The moving blade of a hand-lever shear swings through 19° on this pin, which must also hold it against the frame without side play and allow wear to be taken up later. Measured from the frame's sliding face, the blade is 11.5 mm thick with an 18 H7 bore, and a hardened ring, 18 × 25 × 1.5 mm, lies on it; the other way, the frame plate has an 18 mm seat 9.5 mm deep, then an M14 × 1.5 thread through to its back at 18 mm, where a nut 12.8 mm high follows. Cropping a 13 mm bar takes 40 kN at 68 mm from the pivot while the links push at 210 mm, which leaves 27 kN across the pin; the shop is dusty, the pivot is oiled, and 2,000 are needed a year.

The blade hangs on one side of the frame, so the pin is a cantilever. With 27 kN in the middle of the blade, 5.8 mm from the frame, it bends with 157 N m. A 17.95 mm journal then sees about 275 MPa. The thread relief, only 11.7 mm thick, would see about 1,000 MPa, so the journal runs some 8.5 mm into the frame and carries the load there.

The journal is 21.5 mm long and ends 1 mm short of the bottom of its seat. The bolt can therefore be screwed in until the side play is gone, and again after wear; the nut jams it. At 46 mm under the head, the thread reaches about 2 mm past that nut.

I turn it from 42CrMo4 hexagon bar, so the 21 mm head needs no milling. It is hardened and the journal ground, because a soft pin would wear in the dust. An undercut below the head lets the ring lie flat, and a small lead-in helps the journal into its bores.

CAD program (build123d, mm):

```python
"""Pivot bolt. z = 0 is the underside of its head and the shank points to -z; the frame's sliding face is at z = -13."""

from math import radians, tan
from build123d import *

RUN = 0.05  # play of the journals in their H7 bores
CHAMFER = 1
BLADE_T = 11.5
METRIC = {10: (16, 6.4, 8.4), 12: (18, 7.5, 10.8), 14: (21, 8.8, 12.8)}
PIVOT_RING = (18, 25, 1.5)
SPIGOT, TAKE_UP = 9.5, 1  # depth of the journals' seats in the upper plate; room beyond a journal's end
PIVOT_BOLT = (14, 18, PIVOT_RING[2] + BLADE_T + SPIGOT - TAKE_UP, 46)
THREAD_RELIEF, UNDERCUT = (2.3, 3), (0.5, 1)  # grooves behind the thread and under the head: off the diameter, width


def turned(*profile):
    """A round piece from its half section: (diameter, z) points."""
    with BuildPart() as piece:
        with BuildSketch(Plane.XZ) as section:
            with BuildLine():
                Polyline(*[(d / 2, z) for d, z in profile], close=True)
            make_face()
        revolve(section.sketch, Axis.Z)
    return piece.part


def hexagon(flats, height, both_ends=False):
    """A hexagon with its corners chamfered at 30 degrees."""
    wide = flats * 1.2
    cut = (wide - flats) / 2 * tan(radians(30))
    foot = [(flats, 0), (wide, cut)] if both_ends else [(wide, 0)]
    cone = turned((0, 0), *foot, (wide, height - cut), (flats, height), (0, height))
    with BuildPart() as head:
        with BuildSketch():
            RegularPolygon(flats / 2, 6, major_radius=False)
        extrude(amount=height)
        add(cone, mode=Mode.INTERSECT)
    return head.part


def shank(thread, journal, length, whole):
    """Half section of a bolt from its tip up: thread, relief, the journal with its lead-in, undercut."""
    d, root, waist = journal - RUN, thread - THREAD_RELIEF[0], journal - UNDERCUT[0]
    end = -length - THREAD_RELIEF[1]
    return [(thread - 2 * CHAMFER, -whole), (thread, CHAMFER - whole), (thread, end), (root, end), (root, -length),
            (d - CHAMFER, -length), (d, CHAMFER / 2 - length), (d, -UNDERCUT[1]), (waist, -UNDERCUT[1]), (waist, 0)]


sizes = PIVOT_BOLT

profile = shank(*sizes)
pieces = [turned((0, profile[0][1]), *profile, (0, 0)), hexagon(*METRIC[sizes[0]][:2])]
with BuildPart() as bolt:
    add(pieces)

result = bolt.part
```
